One finger on this part frees the locked lever of a server drive; when the lever is shut again, it must lock by itself.

Datum: its 2 mm pivot pin, which runs vertically. x sideways, z rearwards, mm.

- Housing: cheeks 10.8 apart at the pin. A front wall, z −7.7 to −6.5, has a window from x −13.2 to −2.4, 10.6 high.
- Lever tongue: 4 high, nose at x −0.2 coming from positive x, front face z −4.3. It arrives from the front, and when shut pulls forwards with up to 10 N.
- Steel plate at z 6.4.
- Coil spring, 4 outside, wire 0.5, between this part and the plate at x −5.6. Length 9.1 at rest, force 4.6 N, rate 1.9 N/mm.
- Finger force at most 10 N at the middle of the pressed face.
- Flame-retardant; 100,000 a year.

The finger pushes rearwards while the catch has to move sideways, and a rocker on the given pin turns one into the other. It is a single PC-ABS V0 moulding, parted square to the pin.

The pressed face is 9.3 × 10 mm and 1.8 mm thick, filling most of the window. Behind it the catch reaches 0.95 mm over the tongue. A 20° push draws the catch back by 1.6 mm, so it clears. Its front is a ramp, and a closing lever pushes it aside without the finger.

The spring sits on a tapered spigot, 5.6 mm from the pin. At the face's middle, 7.35 mm out, that makes 4.6 × 5.6 / 7.35 = 3.5 N at first and about 5.5 N at the end.

Both stops are part of the shape. At rest a shoulder lies behind the housing's front wall. Fully pushed, a tail 2.2 mm thick lands flat on the steel plate.

The model, in FreeCAD:

```python
"""Release button. A rocker: pushed in, it draws its catch off the lever's tongue, until its tail meets the steel plate.

The model's origin is the middle of the pin: X runs sideways, Y rearwards (the brief's z) and Z along the pin.
The constants for places in x and z count from another origin, from which the pin lies at BUTTON_AT.
"""

from math import cos, radians, sin, tan
import FreeCAD as App
import Part
from FreeCAD import Vector

PLATE_Z = 14.6
FACE_Z = 0.5
FACE_T = 1.2
PIN_BORE = 2.2
KNUCKLE_R = 2.1
KNUCKLE_HALF = 5.25
LEVER_DRAFT = 0.5
HOOK_HALF = 2
BUTTON_XS = (-32.8, -23.5)
BUTTON_HALF = 5
BUTTON_AT, BUTTON_PUSH, BUTTON_T, TAIL_T = (-20.8, 8.2), 20, 1.8, 2.2
SPRING_X = -26.4
SPRING_Z = 5.5
SPRING_D = 4
SPRING_WIRE = 0.5


def polygon(points):
    """A closed outline in the XY plane."""
    return Part.makePolygon([Vector(x, y, 0) for x, y in points + points[:1]])


def patch(xs, ys, radius, inset=0):
    """A rectangle between two limits on each axis, with round corners, drawn in by the inset."""
    x1, x2 = xs[0] + radius, xs[1] - radius
    y1, y2 = ys[0] + radius, ys[1] - radius
    core = polygon([(x1, y1), (x2, y1), (x2, y2), (x1, y2)])
    return core.makeOffset2D(radius - inset).Wires[0]


def both_ways(middle, end, half):
    """A solid from an outline at z = 0 to another one at each end."""
    upper = Part.makeLoft([middle, end.translated(Vector(0, 0, half))], True, True)
    return upper.fuse(upper.mirror(Vector(0, 0, 0), Vector(0, 0, 1)))


def pin_bore():
    """Through a knuckle, with a lead-in for the pin at each end."""
    r, h = PIN_BORE / 2, KNUCKLE_HALF
    points = [(0, -h), (r + 0.3, -h), (r, 0.3 - h), (r, h - 0.3), (r + 0.3, h), (0, h), (0, -h)]
    profile = Part.Face(Part.makePolygon([Vector(x, 0, z) for x, z in points]))
    return profile.revolve(Vector(0, 0, 0), Vector(0, 0, 1), 360)


left, right = (x - BUTTON_AT[0] for x in BUTTON_XS)
front, rest, seat = (z - BUTTON_AT[1] for z in (0, FACE_Z + FACE_T, SPRING_Z))
push = radians(BUTTON_PUSH)
tail = [(x, (PLATE_Z - BUTTON_AT[1] + x * sin(push)) / cos(push)) for x in (left + TAIL_T, left)]  # lands flat

limits = (left, right), (front, front + BUTTON_T), 0.3
button = both_ways(patch(*limits), patch(*limits, inset=BUTTON_HALF * tan(radians(1))), BUTTON_HALF)

# The web's inner corners stay sharp along the draft
outline = polygon(
    [(left, rest), (-0.5, rest), (0.75, -4.8), (0.75, -4.4), (-0.5, -4.4), (-0.5, 0), (-2, 0), (-3.4, seat), (left + TAIL_T, seat), *tail]
)
end = outline.makeOffset2D(-HOOK_HALF * tan(radians(1)), join=2).Wires[0]
web = both_ways(outline, end, HOOK_HALF)
limits = (left + TAIL_T, -2.4), (front + BUTTON_T + 0.2, seat - 1.6), 0.5
window = both_ways(patch(*limits), patch(*limits, inset=-HOOK_HALF * tan(radians(1))), HOOK_HALF)
button = button.fuse(web.cut(window))

spring_peg = Part.makeCone(
    SPRING_D / 2 - SPRING_WIRE - 0.1, 1, 1.8,
    Vector(SPRING_X - BUTTON_AT[0], seat - 0.2, 0),
    Vector(0, 1, 0),
)
knuckle_end_r = KNUCKLE_R - KNUCKLE_HALF * tan(radians(LEVER_DRAFT))
knuckle = Part.makeCone(KNUCKLE_R, knuckle_end_r, KNUCKLE_HALF)
knuckle = knuckle.fuse(knuckle.mirror(Vector(0, 0, 0), Vector(0, 0, 1)))

result = button.fuse(spring_peg).fuse(knuckle).cut(pin_bore())
Part.show(result)
```
